Four battery packs, 7 kg each, stand side by side in a sheet-metal tray on a drone. Something soft has to lie under them.

- The tray's flat floor is 387 × 307 mm. At each corner it is cut away beyond x = ±171, y = ±131 mm from the centre.
- Each pack is 92 × 300 mm; they stand at 96 mm pitch across the tray.
- Four screw heads, 9.5 mm wide and 2.75 mm high, stand on the floor at (±150, ±60). Eight more, 10.5 mm wide and 1.8 mm high, stand at (±118, ±80) and (±80, ±118).
- No pack may touch a screw head.
- A landing presses with 3 g.
- Damp is possible.
- One per aircraft, 100 a year.

The screw heads set the thickness. The tallest is 2.75 mm, so a 4 mm sheet holds the packs 1.25 mm above it before the foam gives. Closed-cell foam doesn't soak up water. At 3 g the packs press with 28 × 9.81 × 3 = 824 N on about 0.1 m², or 8 kPa on average. The outer packs press harder: each rests on only 72 of its 92 mm, and its weight acts 10 mm outside the middle of that strip. Its 206 N make 206 / (0.072 × 0.3) = 9.5 kPa on the strip, and 9.5 × (1 + 6 × 10 / 72) = 17 kPa at the pad's edge. How far the foam sinks under 17 kPa should be tried with the chosen grade; it must be less than 1.25 mm.

The outline is 340 × 306 mm with 10 mm corners. At 340 mm the pad ends just inside the tray's cut corners, so no foam hangs over an opening. The outer packs reach 20 mm past it on each side. Their centres lie 26 mm inside its edge, so they don't tip, but they lean outward a little as the foam gives.

Twelve holes of 12 mm clear the heads. The sheet is cut by laser in one pass; a hundred a year don't justify a punch.

The part in FreeCAD (millimetres):

```python
"""Battery pad."""

import math
import FreeCAD as App
import Part
from FreeCAD import Vector

ARM_ANGLES = (225, 315, 45, 135)  # front left, front right, rear right, rear left
STANDOFF_SIDE = (150, 60)
ROOT_R, ROOT_SCREW = 184, (44, 27)  # middle of the block that holds an arm, and its screws
TRAY = (390, 310)
PAD_T = 4


def sin(angle):
    return math.sin(math.radians(angle))


def cos(angle):
    return math.cos(math.radians(angle))


def corners(x, y):
    return [(x, y), (-x, y), (-x, -y), (x, -y)]


def on_arm(angle, r, across=0):
    return (r * cos(angle) - across * sin(angle), r * sin(angle) + across * cos(angle))


ROOT_SCREWS = [on_arm(a, ROOT_R + x, y) for a in ARM_ANGLES for x, y in corners(*ROOT_SCREW)]
TRAY_HOLES = [(x, y) for x, y in ROOT_SCREWS if math.hypot(x, y) < ROOT_R]

length, width = TRAY[0] - 50, TRAY[1] - 4
pad = Part.makeBox(length, width, PAD_T, Vector(-length / 2, -width / 2, 0))
pad = pad.makeFillet(10, [e for e in pad.Edges if abs(e.Length - PAD_T) < 1e-6])
holes = [Part.makeCylinder(6, PAD_T + 2, Vector(x, y, -1))
         for x, y in corners(*STANDOFF_SIDE) + TRAY_HOLES]
pad = pad.cut(holes)

result = pad
Part.show(result)
```
